Between a PTFE flange and the rim of a GL45 glass bottle, this part keeps solvent vapour in at 0.1 bar. Measured down from the flange's face, the glass lies at 3 mm before tightening; its rim runs from 30 to 42 mm, with the inner edge rounded about 1 mm. A spigot passes through the middle: 27 mm across in a groove that runs from the flange to 2.8 mm, and 29.2 mm beyond. A 2 mm O-ring, 31 mm outside, sits at the far side of that groove and can hold the part when the cap is lifted. A turning thread with 42.6 mm crests surrounds it. Hand tightening presses with 165 to 360 N, usually 220 N, and nothing else stops the cap. Steam reaches 121 °C, and 5,000 are needed a year.

With only hand force and no hard stop, the seal must be soft and still carry the whole clamp. Silicone of 40 Shore A does this and bears steam; solvent vapour makes it a wear part.

- **Face:** flat, 31.5 to 41.5 mm. It clears the O-ring by 0.25 mm and the thread by 0.55 mm a side.
- **Back:** a land out to 36 mm stands 0.5 mm proud. Over the glass it has 239 mm², so 220 N gives about 0.9 MPa, for an estimated 20% squeeze.
- **Lip:** 27.5 mm in bore and 1.1 mm thick. With the 2 mm cord it overfills the 2.8 mm groove by 0.3 mm, so the O-ring clamps it to the flange. It stretches 6% to pass the spigot.

Compression moulding suits this simple section. The mould parts at the back edge of the rim, off both sealing faces.

The part in CadQuery (millimetres):

```python
"""Sealing ring. z = 0 is the face that bears on the bottle."""

import cadquery as cq

RING_OD, RING_ID = 41.5, 31.5
RING_T, LAND_D, LAND_H = 3, 36, 0.5  # the usual 220 N squeezes the raised land on its back by about 20%
LIP_ID, LIP_T, LIP_R = 27.5, 1.1, 0.5  # the O-ring clamps this lip to the flange

lip, bore, land, rim = LIP_ID / 2, RING_ID / 2, LAND_D / 2, RING_OD / 2
ring = (
    cq.Workplane("XZ")
    .moveTo(bore, 0)
    .lineTo(rim, 0)
    .lineTo(rim, RING_T - LAND_H)
    .lineTo(land + LAND_H, RING_T - LAND_H)
    .lineTo(land, RING_T)
    .lineTo(lip, RING_T)
    .lineTo(lip, RING_T - LIP_T)
    .lineTo(bore - LIP_R, RING_T - LIP_T)
    .tangentArcPoint((bore, RING_T - LIP_T - LIP_R), relative=False)
    .close()
    .revolve(360, (0, 0, 0), (0, 1, 0))
)

result = ring
```
